A small electric vehicle has leaf springs clamped to its axles by U-bolts. This part lies between the top leaf and the U-bolts.

Datum: the spring's centre bolt, on the top leaf.
- The leaf is 39 mm wide and flat for 55 mm each way along the spring.
- The centre bolt's nut stands on the leaf: 13 mm across flats, 6.5 mm high. The bolt's end stands 2 mm above the nut.
- Two U-bolts of 10 mm rod cross the spring 37 mm before and behind the datum. Their legs are 50 mm apart between centres, and their bends have an inside radius of 5 mm.
- Each leg may be tightened to 25 kN.
- The U-bolts must bear on their straight part and not touch the leaf's edges.
- Road spray and grit.
- 800 a year.

The U-bolt's bends are the problem. Inside they start 5 mm below the crown, where they would foul the corners of a 39 mm leaf. A plate 6 mm thick lifts the crown until only the straight legs, 40 mm apart inside, pass the leaf.

The straight part of the crown is 50 − 2 × 10 = 30 mm long, so the plate is 30 mm wide and carries all of it. A length of 100 mm reaches 8 mm past each U-bolt's rod and stays on the flat of the leaf.

A 15.5 mm hole goes over the nut, which measures 15.0 mm across its corners, and the nut keeps the plate in place. It stands only 0.5 mm above the plate, and the bolt's end 2.5 mm, between the U-bolts.

The plate is squeezed flat against the spring and hardly bends. The round rods do dent it: each U-bolt presses with 50 kN on a line of 30 mm, and S235 gives way under a rod at about 700 MPa, which makes a dent 2.4 mm wide and 0.14 mm deep. The bends still clear the leaf, so S235 will do, but the dents and the coat settle, and the nuts must be tightened again after the first drive. It is laser-cut with 4 mm corners, tumbled, and powder coated against spray.

The model, in build123d:

```python
"""Spring cap. The origin is at half its thickness, 3 mm above the datum on the top leaf; y runs along the spring."""

from build123d import *

CENTRE_HOLE = 13.5
Z = Vector(0, 0, 1)


def rod(d, start, way, length):
    return Solid.make_cylinder(d / 2, length, Plane(Vector(start), z_dir=Vector(way)))


def drill(d, starts, way, depth):
    """Holes from each start along a way."""
    add([rod(d, p, way, depth) for p in starts], mode=Mode.SUBTRACT)


def outline(points, radius=0):
    """A polygon with round corners; a point may carry a radius of its own."""
    turn = sum(a[0] * b[1] - a[1] * b[0] for a, b in zip(points, [*points[1:], points[0]]))
    face = Face(Wire.make_polygon([p[:2] for p in (points if turn > 0 else points[::-1])]))
    for p in points:
        if r := (p[2] if len(p) > 2 else radius):
            face = face.fillet_2d(r, [face.vertices().sort_by_distance((*p[:2], 0))[0]])
    return face


def oblong(w, h, radius=0, x=0, y=0):
    return outline([(x - w / 2, y - h / 2), (x + w / 2, y - h / 2), (x + w / 2, y + h / 2), (x - w / 2, y + h / 2)], radius)


def plate(face, t, *holes):
    """A flat piece about z = 0; holes are (diameter, points)."""
    extrude(face, amount=t / 2, both=True)
    for d, points in holes:
        drill(d, [(*tuple(p)[:2], -t) for p in points], Z, 2 * t)


with BuildPart() as cap:
    plate(oblong(30, 100, 4), 6, (CENTRE_HOLE + 2, [(0, 0)]))

result = cap.part
```
